- The front of an aircraft's pod hangs from the wing on two level carbon dowels, 8 mm across. This part takes their load inside the wing and passes it to two ribs.
- Datum: the wing's centreline and chord plane.
- Dowels at x = ±45, and z = 7.4 midway through this part's thickness. They rise aft at 3° to the chord plane.
- Ribs: inner faces at x = ±81, each 6 mm thick, solid in this region; they may be pierced.
- Front face at y = 52 from the leading edge, just behind a notch in the wing that ends at y = 50.
- Inside faces of the skins there: z = +26.8 and −14.5. Both can be bonded to.
- Load: 612 N downward over both dowels, in a 3.8 g pull-up.
- Sealed in the wing for life. 150 a year.

Each dowel brings 306 N, 36 mm inside its rib. That makes the part a short, deep beam, and 6 mm birch plywood cut by laser suits it.

It fills the wing from skin to skin, about 41 mm high, so glue along both edges helps to carry the load. At a dowel's hole the moment is at most 306 × 36 = 11 N m, which gives about 7 MPa. The dowel itself bears with 306 / (8 × 6) = 6.4 MPa.

Glue on the end faces alone would be a poor way to hang a pod. A tenon 22 mm high therefore runs right through each rib and ends flush, 174 mm over all. Its 132 mm² carry 306 N at a peak shear of 3.5 MPa. The dowel holes are 8.4 mm, which leaves room for glue and for the slight angle between dowels and web.

CAD program (FreeCAD, mm):

```python
"""Notch web. It takes the pod's weight from the dowels, is tenoned through both root ribs and bonded to both skins.

Drawn lying down: x runs along the span from the wing's centreline, y up from the chord plane, z forward from the web's rear face.
WING_Z and DOWEL_Z are heights over the ground.
"""

import math
import FreeCAD as App
import Part
from FreeCAD import Vector

PLY, THICK_PLY = 3, 6  # birch plywood
SKIN = 1
PLAY = 0.1  # in a glued slot or hole
GAP = 0.5  # half the gap between parts that come off
JOINT_X = 362
CHORD = 312
WING_Z, INCIDENCE = 407.5, 3  # of the leading edge
WING_THICK, WING_CAMBER = 0.15, 0.03  # NACA 3415
EDGE_HALF = 1.2  # half the trailing edge's thickness
NOTCH_WEB_Y = 52
WEB_TENON = 22  # high, where the notch's web passes through a root rib
CENTRE_END = JOINT_X - GAP
CENTRE_RIBS = (81, 170, 311, 330, CENTRE_END - PLY)  # inner faces; the first carries the pod, the third and fourth the boom
ROOT_END = CENTRE_RIBS[0] + THICK_PLY
PIN_D = 8
DOWEL_X = 45
DOWEL_Z = 412


def patch(x0, x1, y0, y1):
    """A rectangle by its edges, as thick as the web."""
    return Part.makeBox(x1 - x0, y1 - y0, THICK_PLY, Vector(x0, y0, 0))


class Foil:
    """A wing of four-digit NACA sections between the edges that plan(x) gives."""

    BALL = [(math.sin(t) * math.cos(a), math.sin(t) * math.sin(a), math.cos(t))
            for t in (math.radians(k) for k in range(0, 91, 3)) for a in (k * math.pi / 6 for k in range(12))]

    def __init__(self, plan, thick, camber):
        self.plan, self.thick, self.camber = plan, thick, camber

    def height(self, x, y, side):
        front, back = self.plan(x)
        u = min(max((y - front) / (back - front), 0), 1)
        half = 5 * self.thick * (0.2969 * math.sqrt(u) - 0.126 * u - 0.3516 * u**2 + 0.2843 * u**3 - 0.1036 * u**4)
        mean = self.camber * (1 - ((u - 0.4) / (0.4 if u < 0.4 else 0.6)) ** 2)
        return (back - front) * (half + side * mean) + EDGE_HALF * u

    def z(self, x, y, side, inset=0):
        """The top (side 1) or the underside (-1), or the face that lies inset within it."""
        return side * min(self.height(x + inset * a, y + inset * b, side) - inset * c for a, b, c in self.BALL)


CENTRE_FOIL = Foil(lambda x: (0, CHORD), WING_THICK, WING_CAMBER)
EDGE_LINER = SKIN + 0.17  # from a skin's outside to an edge that is pressed into the glue
WING = App.Placement(Vector(0, 0, WING_Z), App.Rotation(Vector(1, 0, 0), -INCIDENCE))


def in_wing(x, y, z):
    return WING.inverse().multVec(Vector(x, y, z))


def dowel_holes(y):
    """Where the level dowels pass through a web whose middle is at y."""
    return [(x, in_wing(0, y, DOWEL_Z).z) for x in (-DOWEL_X, DOWEL_X)]


WEB_ZS = [CENTRE_FOIL.z(0, NOTCH_WEB_Y, side, EDGE_LINER) for side in (-1, 1)]
TENON_Z = round(sum(WEB_ZS) / 2)

half = CENTRE_RIBS[0] - PLAY / 2
web = patch(-half, half, *WEB_ZS)
web = web.fuse(patch(-ROOT_END, ROOT_END, TENON_Z - WEB_TENON / 2, TENON_Z + WEB_TENON / 2))
for x, y in dowel_holes(NOTCH_WEB_Y + THICK_PLY / 2):
    web = web.cut(Part.makeCylinder((PIN_D + 0.4) / 2, THICK_PLY + 2, Vector(x, y, -1)))

result = web.removeSplitter()
Part.show(result)
```
